At the rear of a delivery robot a single post carries one end of each of its four trays. It stands on a steel plate 5 mm thick, which has two 6.6 mm holes, 26 mm apart across the robot. Measured from the plate's top, the tray supports are centred at 99, 309, 519 and 729 mm; each is fixed by two M5 screws on the post's centre line, 20 mm above and below that height, and is set to its exact level in a jig. Each tray end brings 57 N down, 21 mm ahead of the post's axis, and on a ramp up to 12 N forward. A slim cover leaves a space 180 mm wide, 40 mm deep and 850 mm high. We build 2,000 robots a year.

Supports that are levelled in a jig call for a slot rather than fixed holes, and a slot along the whole length points to an extrusion. The section is 40 × 20 mm in 6063-T6, with a 5.2 mm slot for M5 nuts in each broad face and four hollows to save weight.

If the post had to stand alone, the forward pushes give 12 × (99 + 309 + 519 + 729) mm = 19.9 N m at the foot, and the weights 4 × 57 × 21 mm = 4.8. On a section modulus of about 1,540 mm³ that is 16 MPa, far below what the alloy bears.

Two round ports, 26 mm apart, are part of the section. They are only tapped M6, 14 mm deep, at the foot, so no drilling jig is needed. Sawn at 775 mm, the post ends 26 mm above the highest screw.

CAD program (build123d, mm):

```python
"""Spine upright."""

import math
from build123d import *

BOTH = (1, -1)  # left, right
FAR = 400  # a bore's reach each way where no start and end are given
PLATE_Z = 260
PLATE_T = 5
PLATE_TOP = PLATE_Z + PLATE_T
TAP_DEPTH = 14
UPRIGHT_SIZE = (40, 20)
UPRIGHT_PORT = 13
SPINE_TOP = 1040
SLOT, SLOT_LIP, SLOT_DEEP, SLOT_ROOM = 5.2, 1.8, 6.6, 11  # groove of the 20 series, slot 5


def bends(points, closed=True):
    """Lines through points; a third number rounds that corner."""
    runs, spots = [], [Vector(*p[:2]) for p in points]
    for k, corner in enumerate(spots):
        radius = points[k][2] if len(points[k]) > 2 else 0
        if not radius:
            runs.append((corner, None, corner))
            continue
        back, on = (spots[k - 1] - corner).normalized(), (spots[(k + 1) % len(spots)] - corner).normalized()
        half = math.radians(back.get_angle(on)) / 2
        runs.append((corner + back * radius / math.tan(half), corner + (back + on).normalized() * radius * (1 / math.sin(half) - 1), corner + on * radius / math.tan(half)))
    edges = []
    for k, (start, middle, end) in enumerate(runs):
        if middle is not None:
            edges.append(Edge.make_three_point_arc(start, middle, end))
        following = runs[(k + 1) % len(runs)][0]
        if (closed or k + 1 < len(runs)) and (following - end).length > 1e-6:
            edges.append(Edge.make_line(end, following))
    return Wire(edges)


def polygon(points):
    return Face(bends(points))


def mirrored(points):
    """The outline that points make with their mirror image in x."""
    return polygon(points + [(-p[0], *p[1:]) for p in points[::-1]])


def turned(points, place=Location()):
    """An outline of (radius, z), revolved about the z of a place."""
    with BuildPart() as body:
        revolve(Plane.XZ * polygon(points), Axis.Z)
    return place * body.part


def peg(place, d, start, end, d_end=None):
    return turned([(0, start), (d / 2, start), ((d_end or d) / 2, end), (0, end)], place)


def bores(places, d, start=-FAR, end=FAR):
    return [peg(p if isinstance(p, Location) else Pos(*p), d, start, end) for p in places]


def upright_section():
    face = UPRIGHT_SIZE[1] / 2
    groove = mirrored([(SLOT / 2, face + 1), (SLOT / 2, face - SLOT_LIP), (SLOT_ROOM / 2, face - SLOT_LIP, 0.4), (SLOT_ROOM / 2, face - 3.8, 0.4), (3, face - SLOT_DEEP, 0.4)])
    with BuildSketch() as section:
        RectangleRounded(*UPRIGHT_SIZE, 1.5)
        add([groove, Rot(Z=180) * groove], mode=Mode.SUBTRACT)
        with GridLocations(2 * UPRIGHT_PORT, 0, 2, 1):
            Circle(2.5, mode=Mode.SUBTRACT)
        with GridLocations(2 * UPRIGHT_PORT - 0.6, 13.6, 2, 2):
            RectangleRounded(10.6, 3.1, 1, mode=Mode.SUBTRACT)
    return section.sketch


length = SPINE_TOP - PLATE_TOP

with BuildPart() as piece:
    extrude(upright_section(), amount=length)
    add(bores([(s * UPRIGHT_PORT, 0) for s in BOTH], 6, 0, TAP_DEPTH), mode=Mode.SUBTRACT)

result = piece.part
```
